The last joint of each prosthetic finger turns on a hinge pin. There are four in a hand, so forty a year.

The joint is a nylon fork, 11.9 mm across, with a 6.6 mm slot in its middle, which leaves two cheeks of 2.65 mm. A 6 mm wide nylon tongue swings 60° in the slot. All bores are reamed to 3.0 mm in line, with a 0.3 mm lead-in at the outer faces.

The pin enters from one side, through a notch 5.2 mm wide in a rubber hood, and nothing may stand more than 1.05 mm above that cheek. The hood closes the other side, so the pin can't be pushed out from there, yet a technician must be able to remove it.

In a snag the joint sees 20 N from the fingertip and 98 N from a cord, at worst both in one direction. Dry running, with hand sweat nearby.

Sweat and dry running call for stainless steel, and I turn the pin from 303 bar. Strength doesn't set its size: 118 N over two shear planes of 6.8 mm² is 9 MPa, and the nylon tongue bears 118 / (2.95 × 6) = 7 MPa.

Most of the pin is 2.95 mm, so the tongue runs free on it. The first 2.6 mm under the head is knurled to 3.08 mm and bites in the near cheek alone, which is 2.65 mm thick. That keeps the pin from turning or creeping out, and the knurl never reaches the tongue.

The far side is closed, so a head does two jobs. At 4.8 mm across and 0.8 mm high it stops the pin on the cheek and stays under the hood's surface. A chamfer under its rim lets a thin blade lift it out. The shank is 11.6 mm long, 0.3 mm short of the far face, so it never pushes on the rubber.

CAD program (FreeCAD, mm):

```python
"""Short pin."""

import FreeCAD as App
import Part
from FreeCAD import Vector

PRESS = 0.08
LEAD_IN = 0.3
PIN_HOLE, PIN_D, PIN_KNURL, PIN_CHAMFER, PIN_HEAD_D, PIN_HEAD = 3, 2.95, 2.6, 0.25, 4.8, 0.8  # the knurl bites in one cheek, the rest runs free
PIN_SHORT = 11.6


def turned(*profile):
    """A round piece from its half section (r, z)."""
    points = [Vector(x, 0, z) for x, z in profile]
    face = Part.Face(Part.makePolygon(points + points[:1]))
    return face.revolve(Vector(0, 0, 0), Vector(0, 0, 1), 360)


length = PIN_SHORT

r, knurl, head = PIN_D / 2, (PIN_HOLE + PRESS) / 2, PIN_HEAD_D / 2

result = turned((0, -length), (r - PIN_CHAMFER, -length), (r, PIN_CHAMFER - length), (r, -PIN_KNURL), (knurl, PIN_CHAMFER - PIN_KNURL), (knurl, 0),
                (head - LEAD_IN, 0), (head, LEAD_IN), (head, PIN_HEAD), (0, PIN_HEAD))
Part.show(result)
```
